Two plates side by side form the arm that swings a paint mask against a part, and this is one of them, needed 300 times a year. From the pivot, with x along the open arm and y up, it turns with a 7.96 mm shaft at the origin, is screwed to a spacer block with M4 threads at (20, 3) and (36, 6), and holds a mask's M10 crossbar at (93, 45), which must lift out upward without being unscrewed from its mask; a crank or hub lies flat on its outer face. Somebody may lean on the open arm's end, at x 110, with 100 N shared by both plates, and an 8 mm pin at (-20, 13.3) is there to catch the arm; paint and solvent reach everything.

The outline is free in the plane and the plate is flat, so I cut it by laser from 5 mm 304, which needs no coating against solvent. The laser isn't accurate enough for the pivot, so that hole is reamed to 8 mm.

The crossbar drops into a notch 12 mm wide and 17 mm deep, open at the top, and its nuts grip the plate on both sides. Behind the pivot a tail 18 mm high runs back under the catching pin, with 0.3 mm between them, so it touches only when the arm is forced down.

With 50 N at 110 mm, the moment at the pivot is 5.5 N m. The section there is 18 mm high less the 8 mm hole, about 246 mm³, so the stress is 22 MPa. The two M4 holes are countersunk, so that screw heads can lie flush with the outer face.

CAD program (CadQuery, mm):

```python
"""Arm plate."""

import cadquery as cq

PIVOT_D = 8
ROOT_R = 9
ROOT_SCREWS = [(20, 3), (36, 6)]
ARM_T, ARM_REACH, ARM_TIP, FORK_W, NOTCH_W, NOTCH_DEPTH = 5, 110, 56, 34, 12, 17
ARM_BACK, ARM_THROAT, ARM_BELLY, ARM_HEEL = (45, 18), 29, (62, -1), 13
ARM_TAIL = 22
CLEARANCE = {3: 3.4, 4: 4.5, 5: 5.5, 6: 6.6, 8: 8.5, 12: 13}
SINK = 2.24  # ISO 10642 head, in diameters


def arm_blank():
    inner = ARM_REACH - FORK_W
    blank = (
        cq.Workplane("XY")
        .polyline([(0, -ROOT_R), ARM_BELLY, (ARM_REACH, ARM_HEEL), (ARM_REACH, ARM_TIP), (inner, ARM_TIP), (inner, ARM_THROAT), ARM_BACK, (0, ROOT_R)])
        .close()
        .extrude(ARM_T)
    )
    for (x, y), radius in ((ARM_BELLY, 60), ((ARM_REACH, ARM_HEEL), 18), ((ARM_REACH, ARM_TIP), 3), ((inner, ARM_TIP), 3), ((inner, ARM_THROAT), 6),
        (ARM_BACK, 20)):
        blank = blank.edges(cq.selectors.NearestToPointSelector((x, y, ARM_T / 2))).fillet(radius)
    return blank


tail = (
    cq.Workplane("XY")
    .center(-ARM_TAIL / 2, 0)
    .slot2D(ARM_TAIL + 2 * ROOT_R, 2 * ROOT_R)
    .extrude(ARM_T)
)

notch = (
    cq.Workplane("XY")
    .center(ARM_REACH - FORK_W / 2, ARM_TIP)
    .slot2D(2 * NOTCH_DEPTH, NOTCH_W, 90)
    .extrude(ARM_T)
)

result = (
    arm_blank()
    .union(tail)
    .cut(notch)
    .faces(">Z")
    .workplane(origin=(0, 0, 0))
    .hole(PIVOT_D)  # H7
    .faces(">Z")
    .workplane(origin=(0, 0, 0))
    .pushPoints(ROOT_SCREWS)
    .cskHole(CLEARANCE[4], SINK * 4, 90)
)
```
